Three joints of a robot count motor steps and need to find home after a slip. Each has one inductive switch, M8, flush, rated for 2 mm on steel. We want a target that covers the switch everywhere on one side of the rest pose and nowhere on the other, so that a single reading tells the way back.

All radii are from the joint's axis. At both shoulders the switch sits at 42 mm, and the covered side of the travel is 20 degrees. At the neck it sits at 45, and the covered side is 65 degrees. The target mounts on a flat aluminium disc, 100 across at the shoulders and 123 at the neck, and faces the switch at 1.2 mm. One of the shoulders is a mirror image. 300 a year in all, preferably one part.

One flat ring segment serves all three joints if it suits both radii. An 8 mm switch face covers 38 to 46 mm at the shoulders and 41 to 49 at the neck, so the vane runs from 36 to 50 mm. It has to be steel, because the switch's range holds for steel; 2 mm sheet, laser-cut and zinc-plated, does it.

The neck sets the length. The vane must cover 65 degrees plus half the switch, and its screw heads, which stand higher than the 1.2 mm gap, must never pass under the switch. So the two 3.4 mm holes lie at 80 and 96 degrees from the switching edge, and the vane ends at 104. At full turn the nearest head still clears the switch by almost 5 mm. Being flat, it can be turned over for the mirrored shoulder.

The model, in build123d:

```python
"""Home vane."""

import math
from build123d import *

CLEAR = {3: 3.4, 4: 4.5, 5: 5.5, 6: 6.6, 8: 9}  # clearance holes
VANE_RADII = (36, 50)
VANE_SPAN = 104
VANE_T = 2
VANE_SCREW_TURNS = (80, 96)
CUT = Mode.SUBTRACT


def rods(places, d, z0, z1, mode=Mode.ADD):
    """A cylinder from z0 to z1 at each place."""
    with Locations(*places):
        with Locations((0, 0, (z0 + z1) / 2)):
            Cylinder(d / 2, z1 - z0, mode=mode)


def polar(radius, turn):
    return radius * math.cos(math.radians(turn)), radius * math.sin(math.radians(turn))


def vane_holes(*vanes):
    return [tuple((vane * Pos(*polar(sum(VANE_RADII) / 2, turn))).position)[:2] for vane in vanes for turn in VANE_SCREW_TURNS]


with BuildPart() as vane:
    with BuildSketch(Plane.XZ):
        with Locations((VANE_RADII[0], 0)):
            Rectangle(VANE_RADII[1] - VANE_RADII[0], VANE_T, align=Align.MIN)
    revolve(revolution_arc=VANE_SPAN)
    fillet(vane.edges().filter_by(Axis.Z), 1)
    rods(vane_holes(Location()), CLEAR[3], 0, VANE_T, CUT)

result = vane.part
```
